- Holds the lower loop of a tension spring inside a gripper's aluminium housing.
- Datum: the housing's outer face, depth measured inward.
- Hole: M3 thread to 5.5 mm deep, then 2.05 mm diameter to a flat floor at 11.8 mm.
- A well 5.7 mm wide crosses the hole, centred 7.5 mm deep. The spring's loop, of 1 mm wire, hangs there.
- Pull: up to 42 N, square to the screw, changing with every stroke.
- The loop is held in line while the screw is run through it from outside.
- Nothing may stand out of the face. The gripper's other screws take a 1.5 mm hexagon key.
- 800 a year, dry indoor use.

The loop needs a smooth seat, so only the outer 4.5 mm is threaded and the rest is a plain 2 mm shank. The screw is turned from free-cutting steel 11SMnPb30 and blackened.

It is 11.6 mm long. When its end meets the floor of the hole, the head sits 0.2 mm below the face. The shank's far end rests in the 2.05 mm hole beyond the well, so the screw is a beam held at both ends. Across the 5.7 mm well the bending stress is 42 × 5.7 / 4 / 0.785 = 76 MPa. Held by the thread alone, it would bear about twice that.

A 0.5 mm chamfer on the tip finds the loop and then the far hole. The broached socket takes the 1.5 mm key and is 1.6 mm deep. Because the pull changes with every stroke, the thread gets medium threadlocker and the screw is tightened to 0.1 N m against the floor.

CAD program (FreeCAD, mm):

```python
"""Anchor screw. Z = 0 is its socket end, 0.2 mm below the housing's face; the tip points to -Z."""

import math
import FreeCAD as App
import Part
from FreeCAD import Vector

M3 = 3
DRILL_POINT = 140
EDGE = 0.3  # edge break
LEAD = 0.2  # how far the head sits below the housing's face
ANCHOR_DEPTH = 11.8
SCREW_KEY = 1.5
ANCHOR_D = 2  # its plain shank, which the loop goes round
ANCHOR_L, ANCHOR_THREAD, ANCHOR_TIP = ANCHOR_DEPTH - LEAD, 4.5, 0.5
ANCHOR_SOCKET, SOCKET_DRILL, SOCKET_DRILL_DEPTH = 1.6, 1.55, 2.2  # for the 1.5 mm hexagon key


def point_length(diameter):
    """Length of a drill's point."""
    return diameter / 2 / math.tan(math.radians(DRILL_POINT / 2))


def blind_hole(diameter, depth):
    """A drilled hole with its point, down from the origin."""
    bottom = Vector(0, 0, -depth)
    hole = Part.makeCylinder(diameter / 2, depth, bottom)
    point = Part.makeCone(diameter / 2, 0, point_length(diameter), bottom, Vector(0, 0, -1))
    return hole.fuse(point)


flank = (M3 - ANCHOR_D) / 2
profile = [(0, -ANCHOR_L), (ANCHOR_D / 2 - ANCHOR_TIP, -ANCHOR_L), (ANCHOR_D / 2, ANCHOR_TIP - ANCHOR_L),
           (ANCHOR_D / 2, -ANCHOR_THREAD), (M3 / 2, flank - ANCHOR_THREAD), (M3 / 2, -EDGE), (M3 / 2 - EDGE, 0), (0, 0)]
points = [Vector(x, 0, z) for x, z in profile]
screw = Part.Face(Part.makePolygon(points + points[:1])).revolve(Vector(0, 0, 0), Vector(0, 0, 1), 360)
screw = screw.cut(blind_hole(SOCKET_DRILL, SOCKET_DRILL_DEPTH))

corner = SCREW_KEY / 2 / math.cos(math.radians(30))
hexagon = [Vector(corner * math.cos(math.radians(60 * i)), corner * math.sin(math.radians(60 * i)), 0) for i in range(6)]
socket = Part.Face(Part.makePolygon(hexagon + hexagon[:1])).extrude(Vector(0, 0, -ANCHOR_SOCKET))
screw = screw.cut(socket)

result = screw
Part.show(result)
```
